- Purpose: the largest of four inner wire loops in a mixer whip, cutting through the middle of the batch.
- Origin for all sizes: centre of the hub's top face, with depth measured down the axis.
- It fits two opposite 2.05 mm holes in the hub, 45° to the axis. Its end centres lie 11.5 mm out and 19.9 mm deep; the holes' mouths are 18.4 mm out and 26.8 mm deep. The ends must be spread to enter.
- The hub's wall is punched inward on the wire's outward side, over 1.5 mm, 5 mm from each end.
- On the axis it passes between two wires: one has its underside at 134 mm, the other its top at 141 mm. Keep 1.5 mm or more from both.
- The outer loops measure 116 mm inside at their widest.
- Each leg takes 2 N sideways, 45 mm out and 80 mm deep, and a 200 N pull at the hub.
- It meets food and dishwasher detergent.
- Quantity: 100,000 a year.

Assembly asks more of this wire than the food does. In use, 2 N acts about 56 mm along the leg from the hub, which gives 2 × 56 / 0.785 = 143 MPa in 2 mm wire. To enter the hub, though, each end must spread by 6.9 mm while staying in line with its hole. I estimate up to 490 MPa for that, to be tested. Hard-drawn 301 spring wire returns from it; soft stainless would not.

The tip's centre line crosses the axis at 137 mm, leaving 2 mm to the wire above and 3 mm to the one below. A short straight leg runs into a 64 mm belly and then a 32 mm tip radius, all tangent and in one plane, so a wire bender forms it in one program. The loop is 91 mm wide, well inside the outer ones.

Each end has a small lead-in chamfer and an outward notch, 1.5 mm long and 0.2 mm deep, for the hub's punched metal.

The model, in CadQuery:

```python
"""Inner loop D."""

from math import acos, cos, degrees, radians, sin
import cadquery as cq

WIRE_D = 2
LEG_ANGLE = 45  # of the wires' legs and the skirt's cone, from the axis
NECK_D = 28
NECK_DEPTH = 19
SKIRT_D = 40.6  # over the sharp corner; the rounded rim is 39.5 across
HOLE_INSET = 2.4  # from the skirt's cone to the wire's axis
HOLE_DEPTH = 10
DIMPLE_AT = 5
NOTCH_L, NOTCH_DEPTH = 1.5, 0.2  # a square-shouldered notch in each wire end; the punch drives the hole's wall into it as a lug
END_CHAMFER = 0.2  # leads a wire into its hole
INNER_D = (137, 64)
TIP_R = 32
SIN, COS = sin(radians(LEG_ANGLE)), cos(radians(LEG_ANGLE))
RIM_DEPTH = NECK_DEPTH + (SKIRT_D - NECK_D) / 2 * COS / SIN
MOUTH = cq.Plane(
    origin=(SKIRT_D / 2 - HOLE_INSET * COS, 0, -RIM_DEPTH - HOLE_INSET * SIN),
    xDir=(COS, 0, SIN),
    normal=(SIN, 0, -COS),
)
WIRE_END = cq.Plane(MOUTH.toWorldCoords((0, 0, -HOLE_DEPTH)), MOUTH.xDir, MOUTH.zDir)


def inner_bends(depth, belly_r):
    """From a wire's end to the axis: the straight leg's length, and each bend as (radius, degrees inward).

    The loop is egg-shaped: its belly is tangent to the leg and the tip.
    """
    tip = WIRE_END.toLocalCoords(cq.Vector(0, 0, TIP_R - depth))  # the tip's centre, seen from the wire's end
    belly = acos((belly_r + tip.x) / (belly_r - TIP_R))
    leg = tip.z - (belly_r - TIP_R) * sin(belly)
    return leg, [(belly_r, degrees(belly)), (TIP_R, LEG_ANGLE + 90 - degrees(belly))]


def loop(leg, bends):
    """One wire, bent in the XZ plane."""
    heading = LEG_ANGLE - 90
    path = (
        cq.Workplane("XZ")
        .moveTo(WIRE_END.origin.x, WIRE_END.origin.z)
        .polarLine(leg, heading)
    )
    for radius, angle in bends:
        a, b = radians(heading), radians(heading - angle)
        path = path.tangentArcPoint((radius * (sin(a) - sin(b)), radius * (cos(b) - cos(a))))
        heading -= angle

    notch = (
        cq.Workplane(MOUTH)
        .workplane(offset=-DIMPLE_AT)
        .moveTo(WIRE_D / 2 - NOTCH_DEPTH, 0)  # its floor
        .box(WIRE_D / 2, WIRE_D, NOTCH_L, centered=(False, True, True))
    )
    return (
        cq.Workplane(WIRE_END)
        .circle(WIRE_D / 2)
        .sweep(path)
        .faces(">Z")
        .edges()
        .chamfer(END_CHAMFER)
        .cut(notch)
        .mirror("YZ", union=True)
    )


result = loop(*inner_bends(*INNER_D))
```
